- Dark, wipeable room for two cuvettes. A 20 ml spill of water or ethanol must not reach the electrics below.
- Datum: x 0 on the centreline, y 0 midway between the beams, z 0 on the support posts.
- M4 posts at (0, -79), (±42, 107) and (±26, 0); the last two also carry the cuvette holder. Each fixing has a steel sleeve, 6 mm in diameter and length.
- Beams cross along x at y ±50, z 48, through quartz discs of 22 x 1.5 mm.
- Foam rings, 5 mm thick, stand on walls at x -61 and 60.8 and need 1 to 2 mm of squeeze.
- Drain: a standpipe with 11 mm bore at (0, -30), its mouth at z -22.
- The lid's seal needs a flat rim, 126.4 x 261 mm, through y 2, z 108, rising 14.5° to the rear. Magnets of 6 x 3 mm sit at (±60, -126), tops at z 78.7.
- The hinge fixes to the rear at x ±44, z 81 and 128, and brings 3.4 N m. The front cover fixes at x ±37, z 10 and 52.
- Room: x ±68.
- 3,000 a year.

A spill stays in if the tub has no joint below its level, so floor, walls, rim and drain are one black moulding. PC-ABS V0 is flame-retardant, which suits a part above electrics.

The five fixing bosses rise 3 mm above the floor. Over about 100 x 225 mm that holds more than 60 ml, three times the spill. A spout with a 5 mm bore reaches 5 mm into the standpipe. The steel sleeves take the screws' clamping force, so the plastic is not crushed.

Walls are 3 mm thick and lean outward by 1° to leave the mould. At beam height they squeeze the foam rings by 1.3 to 1.5 mm. The 6 mm radius round the foot leads the tub in between those rings and wipes clean.

Each quartz disc sits in an outside recess, against a land round a 19 mm opening. These recesses need slides in the mould. The eight holes for hinge and front cover are drilled afterward. A 3 mm flange forms the sloping rim, with a boss for each magnet.

The model, in CadQuery:

```python
"""Sample chamber. The brief's datum lies at x -103, y 145, z 82 here; the axes run the same way."""

import math
import cadquery as cq

WALL = 3
SEAM_Z = 161
BIG_BOSS = 8.4
FRONT_SCREWS = [(x, z) for x in (-140, -66) for z in (92, 134)]
DECK = 37
SPACER = 45
BASE_Z = DECK + SPACER
BEAM = 130
AXIS_Y = 145
BEAM_PITCH = 100
BEAMS = (AXIS_Y - BEAM_PITCH / 2, AXIS_Y + BEAM_PITCH / 2)


def tan(angle):
    return math.tan(math.radians(angle))


CELL_X, CHAMBER_W, CHAMBER_Y, FLANGE_W = -103, 113, (27, 267), 127.4
RIM_AT = (CELL_X, 147, 190)
RIM_TILT = 14.5
RIM_L = 262
MAGNETS = [(CELL_X + 60, 19), (CELL_X - 60, 19)]
MAGNET, MAGNET_Z, MAGNET_SUNK = (6, 3), SEAM_Z + 0.5, 0.8  # 1.6 apart, each pair pulls 3.5 N
HINGE_Y = 285
HINGE_Z = 234.5
HINGE_SCREWS = [(u, v) for u in (-44, 44) for v in (-25, -72)]
HINGE_OFF = HINGE_Y - CHAMBER_Y[1] - (HINGE_Z - BASE_Z) * tan(1)  # from the chamber's rear wall
WINDOW_D = 22
WINDOW_T = 1.5
SLEEVE = (6, 6, 4.3)
DRAIN = (CELL_X, 115)
SPOUT = (9, 5, 27)
CHAMBER_POSTS = [(CELL_X, 66), (CELL_X - 42, 252), (CELL_X + 42, 252)]
HOLDER_POSTS = [(CELL_X - 26, AXIS_Y), (CELL_X + 26, AXIS_Y)]
UP, DOWN = (0, 0, 1), (0, 0, -1)
RIM = cq.Plane(
    origin=RIM_AT,
    xDir=(1, 0, 0),
    normal=(0, -math.sin(math.radians(RIM_TILT)), math.cos(math.radians(RIM_TILT))),
)
HINGE = cq.Location(cq.Vector(CELL_X, HINGE_Y, HINGE_Z), cq.Vector(1, 0, 0), -1)


def peg(at, way, d, length, draft=0):
    """A round boss or hole that narrows along its way by the draft."""
    at, way = cq.Vector(*at), cq.Vector(*way)
    if draft:
        return cq.Solid.makeCone(d / 2, d / 2 - length * tan(draft), length, at, way)
    return cq.Solid.makeCylinder(d / 2, length, at, way)


def oblong(w, h, r, grow):
    return cq.Sketch().rect(w + 2 * grow, h + 2 * grow).vertices().fillet(r + grow).reset()


def tub(inset):
    """Its round foot leads it in between the light seals, and wipes clean."""
    size = (CHAMBER_W, CHAMBER_Y[1] - CHAMBER_Y[0], 8)
    grow = -inset * (1 - tan(1))
    foot = oblong(*size, grow)
    top = oblong(*size, grow + 170 * tan(1))
    return (
        cq.Workplane("XY", origin=(CELL_X, sum(CHAMBER_Y) / 2, BASE_Z + inset))
        .placeSketch(foot, top.moved(cq.Location(cq.Vector(0, 0, 170))))
        .loft(ruled=True)
        .faces("<Z")
        .edges()
        .fillet(6 - inset)
    )


def chamber_moulding():
    body = tub(0).cut(cq.Workplane(RIM).rect(500, 500).extrude(200))

    # the flange is as thick as the wall, measured upright
    rim = cq.Face.makeFromWires(cq.Workplane(RIM).rect(FLANGE_W, RIM_L).val())
    rim = rim.fillet2D(3, rim.Vertices())
    body = body.union(cq.Workplane(obj=cq.Solid.extrudeLinear(rim, cq.Vector(0, 0, -WALL))))

    for at in MAGNETS:
        body = body.union(cq.Workplane(obj=peg((*at, MAGNET_Z), DOWN, BIG_BOSS, 7)))
    body = body.cut(tub(WALL))
    for at in MAGNETS:
        body = body.cut(peg((*at, MAGNET_Z), DOWN, MAGNET[0] + 0.2, MAGNET[1] + MAGNET_SUNK))

    for s in (-1, 1):
        x = CELL_X + s * (CHAMBER_W / 2 + (BEAM - BASE_Z) * tan(1) - WINDOW_T - 0.1)
        for y in BEAMS:
            body = body.cut(peg((x, y, BEAM), (s, 0, 0), WINDOW_D + 0.3, 3))
            body = body.cut(peg((x, y, BEAM), (-s, 0, 0), WINDOW_D - 3, 3))

    for at in CHAMBER_POSTS + HOLDER_POSTS:  # the fixings stand above a spill
        post = peg((*at, BASE_Z + SLEEVE[1]), DOWN, SLEEVE[0] + 4.5, SLEEVE[1] - 1, -1)
        body = body.union(cq.Workplane(obj=post))
        body = body.cut(peg((*at, BASE_Z), UP, SLEEVE[0] + 0.2, SLEEVE[1], -0.5))

    outside, bore, length = SPOUT
    body = body.union(cq.Workplane(obj=peg((*DRAIN, BASE_Z), DOWN, outside, length, 0.5)))
    return body.cut(peg((*DRAIN, BASE_Z + WALL), DOWN, bore, length + WALL, -0.5))


result = chamber_moulding()
for x, z in FRONT_SCREWS:
    result = result.cut(peg((x, CHAMBER_Y[0] - 2, z), (0, 1, 0), 3.4, 7))
for u, v in HINGE_SCREWS:
    result = result.cut(peg((u, -HINGE_OFF, v), (0, -1, 0), 3.4, WALL + 1).moved(HINGE))
```
